Two equal plates, one above the other about 0.8 m apart, close the hub that guides a sliding mast. Origin on the mast's axis, +y to the rear.

- Three upright tubes, 120 mm square, stand between the plates, centred 250 mm out at 90, 210 and 330°.
- Mast bush: 199.94 mm spigot at the origin, four M8 screws on 218 mm, the first at 45°. Side load about 23 kN.
- Two column bushes at (±85, −150): 62 mm spigots that must float 1.5 mm each way; three M6 screws on 80 mm, the first at 90°.
- A 50 mm ball screw passes at (0, −180). It is put in from the front after the hub is welded.
- Two end stops at (±190, 0), each held by an M10 screw from the far side, 50 kN each.
- An M18 x 1 switch at (0, 160).
- The finished hub is too wide for our milling machines, yet both mast seats must line up.
- Two a year.

Since the finished hub cannot be milled, each plate must be complete before welding. I laser cut it from 25 mm S355, then bore and drill it on its own. The 200 mm mast seat doubles as the datum: a mandrel through both seats lines the plates up while they are welded.

The outline is a 500 mm disc with three arms, 120 mm wide, out to 310 mm, so that each upright tube is covered right to its outer face.

The ball screw enters through a slot 60 mm wide, open to the front, with 5 mm to spare each side. It leaves 27 mm of metal to each column hole. Those holes are 66 mm for the 62 mm spigots, which gives the float.

The bush screws and the switch thread straight into the plate. The stops get 11 mm clearance holes, as their screws come from behind. Outline and slot edges are broken by 0.5 mm.

The part in FreeCAD (millimetres):

```python
"""Hub plate."""

import math
import FreeCAD as App
import Part
from FreeCAD import Vector

EDGE_BREAK = 0.5  # at 45 degrees, on the cut edges of plates and sheets that a hand meets
CHORD_W = 120
HUB_IN = 190
HUB_OUT = HUB_IN + CHORD_W
PLATE_T = 25  # thickness
HUB_D = 500
COLUMNS = ((-85, -150), (85, -150))
SCREW_Y = -180
SCREW_SLOT = 60
FEED_STOPS = ((-190, 0), (190, 0))
SWITCH_AT = (0, 160)
MAST_SEAT = 200
COLUMN_SEAT = 66
MAST_BUSH_PCD = 218
COLUMN_BUSH_PCD = 80
CLEAR = {3: 3.4, 4: 4.5, 5: 5.5, 6: 6.6, 8: 9, 10: 11, 12: 13.5, 16: 17.5, 20: 22}


def polar(radius, angle):
    return radius * math.cos(math.radians(angle)), radius * math.sin(math.radians(angle))


def circle_of(pcd, count, start=0, centre=(0, 0)):
    return [tuple(c + v for c, v in zip(centre, polar(pcd / 2, start + 360 * k / count))) for k in range(count)]


def drill(shape, points, d):
    """Holes through the plate."""
    return shape.cut([Part.makeCylinder(d / 2, PLATE_T, Vector(x, y, 0)) for x, y in points])


def seat(shape, points, d, lead=1):
    """A bored seat with its lead-in chamfer."""
    shape = drill(shape, points, d)
    return shape.cut([Part.makeCone(d / 2, d / 2 + lead, lead, Vector(x, y, PLATE_T - lead)) for x, y in points])


def outline_edges(plate):
    """The outline of a flat piece, on both faces."""
    return [edge for face in plate.Faces if face.BoundBox.ZLength < 0.01 for edge in face.OuterWire.Edges]


MAST_BUSH_HOLES = circle_of(MAST_BUSH_PCD, 4, 45)
COLUMN_BUSH_HOLES = circle_of(COLUMN_BUSH_PCD, 3, 90)
COLUMN_SEAT_HOLES = [(x + u, y + v) for x, y in COLUMNS for u, v in COLUMN_BUSH_HOLES]


def screw_slot():
    """The ball screw comes into the hub from the front."""
    r = SCREW_SLOT / 2
    front = SCREW_Y - HUB_D / 2
    a, b = Vector(-r, front, 0), Vector(-r, SCREW_Y, 0)
    c, d = Vector(r, SCREW_Y, 0), Vector(r, front, 0)
    wire = Part.Wire([
        Part.LineSegment(a, b).toShape(),
        Part.Arc(b, Vector(0, SCREW_Y + r, 0), c).toShape(),
        Part.LineSegment(c, d).toShape(),
        Part.LineSegment(d, a).toShape(),
    ])
    return Part.Face(wire).extrude(Vector(0, 0, PLATE_T))


arm = Part.makeBox(HUB_OUT, CHORD_W, PLATE_T, Vector(0, -CHORD_W / 2, 0))
arms = [arm.rotated(Vector(0, 0, 0), Vector(0, 0, 1), angle) for angle in (0, 120, 240)]
plate = Part.makeCylinder(HUB_D / 2, PLATE_T).multiFuse(arms).removeSplitter()
plate = plate.rotated(Vector(0, 0, 0), Vector(0, 0, 1), 90)
plate = plate.makeChamfer(EDGE_BREAK, outline_edges(plate))

plate = plate.cut(screw_slot())
slot_edges = [
    edge for edge in outline_edges(plate)
    if edge.CenterOfMass.y < 0 and abs(edge.CenterOfMass.x) < SCREW_SLOT
]
plate = plate.makeChamfer(EDGE_BREAK, slot_edges)

plate = seat(plate, [(0, 0)], MAST_SEAT)
plate = drill(plate, COLUMNS, COLUMN_SEAT)
plate = drill(plate, COLUMN_SEAT_HOLES, 6)
plate = drill(plate, MAST_BUSH_HOLES, 8)
plate = drill(plate, FEED_STOPS, CLEAR[10])
plate = drill(plate, [SWITCH_AT], 18)  # M18 x 1

result = plate
Part.show(result)
```
